Background: a wafer prealigner's spindle is driven by a frameless motor, whose stator needs a holder below the spindle housing. An encoder hangs under it. Heights are in mm down from the joint with the spindle housing.
- Spindle housing: 66 across, with a spigot of 49.97, 2 long. Four M3 threads, 7 deep, on a 58 circle, at 45 degrees to x and y.
- Stator: 50 across, from 8 to 22. Its windings, 46.8 across, stand out 4 at each end.
- The rotor runs 0.6 inside the stator and mustn't touch.
- Lock nut on the shaft: 22 across, down to 31.
- Encoder: seat at 32, case 36 across, M2.5 screws at x ±23.
- Motor leads come down at radius 21.1, within 30 degrees of +y and of -y. Each bundle needs a clip, held by an M3 screw, so that a pull doesn't reach the windings.
- Peak torque 0.34 N m.
- Volume: 60 a year.

One bore, 50.05 mm wide, takes both the spindle housing's spigot and the stator, so the two are centred together. Their play can shift the stator by 0.04 + 0.025 = 0.065 mm, against a rotor gap of 0.6. The stator is bonded in, on a ledge 0.8 mm wide; below that the bore is 48.4 and clears the windings.

The cup is turned from 6061-T6, 66 mm across and 32 high, then milled and black anodised. Its 4 mm floor carries the encoder. A 25 mm hole leaves 1.5 mm round the lock nut.

Two curved slots, 5 mm wide, let the leads out beside the encoder's case, with their lower edges chamfered 0.5 mm to spare the insulation. Threads beside them hold the clips.

Four M3 x 30 screws pass up through the wall. Their heads are sunk 8 mm, so 24 mm lie in the cup and 6 in the spindle housing's threads.

The part in OpenSCAD (millimetres):

```openscad
// Motor housing.

$fn = 96;

BOND = 0.05;  // play of a bonded seat
EDGE = 0.5;  // chamfer on handled edges and lead-ins
DRILL_POINT = 0.3;  // length of a 118 degree point, in diameters
PITCH = 0.5;  // M3
CLEAR = 3.4;  // M3
COUNTERBORE = 6;  // M3, diameter
CLIP_SCREW = 3;
ENCODER_SCREW = 2.5;
THREAD_DEPTH = 5.5;  // of the blind holes for the clip screws
LOWER_BEARING_Z = 76;
HOUSING_D = 66;
HOUSING_Z = LOWER_BEARING_Z;
STATOR_D = 50;
LEAD_R = 21.1;
STATOR_Z = 54;
CUP_Z = 44;
CUP_FLOOR = 4;
CUP_BORE = 48.4;
CUP_HOLE = 25;
CUP_PCD = 58;
CUP_SCREW_SINK = 8;
LEAD_SLOT_W = 5;
LEAD_SLOT_ANGLE = 60;
ENCODER_PCD = 46;
LEAD_CLIP_ANGLE = -65;

top = HOUSING_Z - CUP_Z;
seat_z = STATOR_Z - CUP_Z;
eps = 0.01;

module bolt_circle(pcd, count, start = 45) {
    for (k = [0 : count - 1])
        rotate([0, 0, start + k * 360 / count])
            translate([pcd / 2, 0, 0])
                children();
}

// Holes go up from the underside, z = 0.
module flat_hole(d, depth) {
    translate([0, 0, -eps])
        cylinder(d = d, h = depth + eps);
}

module blind_hole(d, depth) {
    rotate_extrude()
        polygon([[0, -eps], [d / 2, -eps], [d / 2, depth], [0, depth + DRILL_POINT * d]]);
}

module tapped_hole(m, depth) {
    flat_hole(m, depth);
    blind_hole(m - PITCH, depth + 3 * PITCH);
}

// Half the section of a lead slot, chamfered at the underside.
module slot_half_section() {
    polygon([
        [0, -eps],
        [LEAD_SLOT_W / 2 + EDGE + eps, -eps],
        [LEAD_SLOT_W / 2, EDGE],
        [LEAD_SLOT_W / 2, CUP_FLOOR + eps],
        [0, CUP_FLOOR + eps]
    ]);
}

// Ways out of the motor housing for the phase and Hall leads.
module lead_slots() {
    for (middle = [90, 270])
        rotate([0, 0, middle - LEAD_SLOT_ANGLE / 2]) {
            rotate_extrude(angle = LEAD_SLOT_ANGLE)
                translate([LEAD_R, 0]) {
                    slot_half_section();
                    mirror([1, 0]) slot_half_section();
                }
            for (end = [0, LEAD_SLOT_ANGLE])
                rotate([0, 0, end])
                    translate([LEAD_R, 0, 0])
                        rotate_extrude()
                            slot_half_section();
        }
}

module cup_body() {
    rotate_extrude($fn = 192)
        polygon([
            [CUP_HOLE / 2, 0],
            [HOUSING_D / 2 - EDGE, 0],
            [HOUSING_D / 2, EDGE],
            [HOUSING_D / 2, top],
            [STATOR_D / 2 + EDGE, top],
            [(STATOR_D + BOND) / 2, top - EDGE],
            [(STATOR_D + BOND) / 2, seat_z],
            [CUP_BORE / 2, seat_z],
            [CUP_BORE / 2, CUP_FLOOR],
            [CUP_HOLE / 2, CUP_FLOOR]
        ]);
}

difference() {
    cup_body();
    bolt_circle(CUP_PCD, 4) {
        flat_hole(CLEAR, top + eps);
        flat_hole(COUNTERBORE, CUP_SCREW_SINK);
    }
    bolt_circle(ENCODER_PCD, 2, 0)
        flat_hole(ENCODER_SCREW, CUP_FLOOR + eps);
    bolt_circle(CUP_PCD, 2, LEAD_CLIP_ANGLE)
        tapped_hole(CLIP_SCREW, THREAD_DEPTH);
    lead_slots();
}
```
